A crane's hoist drum turns between two upright plates, 20 mm thick and 370 mm apart inside, which need a tie near their tops. Taking the drum's axis as datum, a rope guard 280 mm wide and 10 mm thick must hang from the tie's underside at 190 mm up, and the plates end at 280 mm. The rope rises 125 mm in front of the axis. The gearmotor's torque arm pulls one plate forward or back with up to 12 kN, 165 mm above the axis, and the tie should pass half of that to the other plate. 120 a year, indoors.

If the tie passes on 6 kN, it bends like a beam held at both ends: 6 x 370 / 2 = 1.11 kN m at each weld.

A square tube of 60 x 60 x 4 has a section modulus of about 14,600 mm³, so it sees 76 MPa. That is comfortable for S235. A closed section also resists twisting when one plate is pulled and the other is not.

The piece is a plain length of tube, sawn square to 370 mm and welded between the plates, so it also sets their distance. Its underside lies at 190 mm, where the guard is welded to a flat face. Its top lies at 250, which leaves 30 mm of plate above it for the weld. The front face stays 90 mm clear of the 10 mm rope.

CAD program (build123d, mm):

```python
"""Hoist tie. z runs along the tube from plate to plate, and y is up.

The origin is the middle of one end, 220 above the drum's axis.
"""

from build123d import *

HOIST_GAP = 370
HOIST_TIE = 60
HOIST_TIE_WALL = 4


def drill(d, depth, places):
    """Holes that enter at each place and run against its z."""
    with Locations(*places):
        Cylinder(d / 2, depth, align=(Align.CENTER, Align.CENTER, Align.MAX), mode=Mode.SUBTRACT)


def box_section(w, h, wall):
    """Cold-formed hollow section EN 10219."""
    with BuildSketch() as sketch:
        RectangleRounded(w, h, 2 * wall)
        RectangleRounded(w - 2 * wall, h - 2 * wall, wall, mode=Mode.SUBTRACT)
    return sketch.sketch


def box_tube(w, h, wall, length, *drilled):
    """A sawn length of hollow section along z; drilled: (diameter, places) of holes through one wall."""
    with BuildPart() as tube:
        extrude(box_section(w, h, wall), length)
        for d, places in drilled:
            drill(d, wall, places)
    return tube.part


result = box_tube(HOIST_TIE, HOIST_TIE, HOIST_TIE_WALL, HOIST_GAP)
```
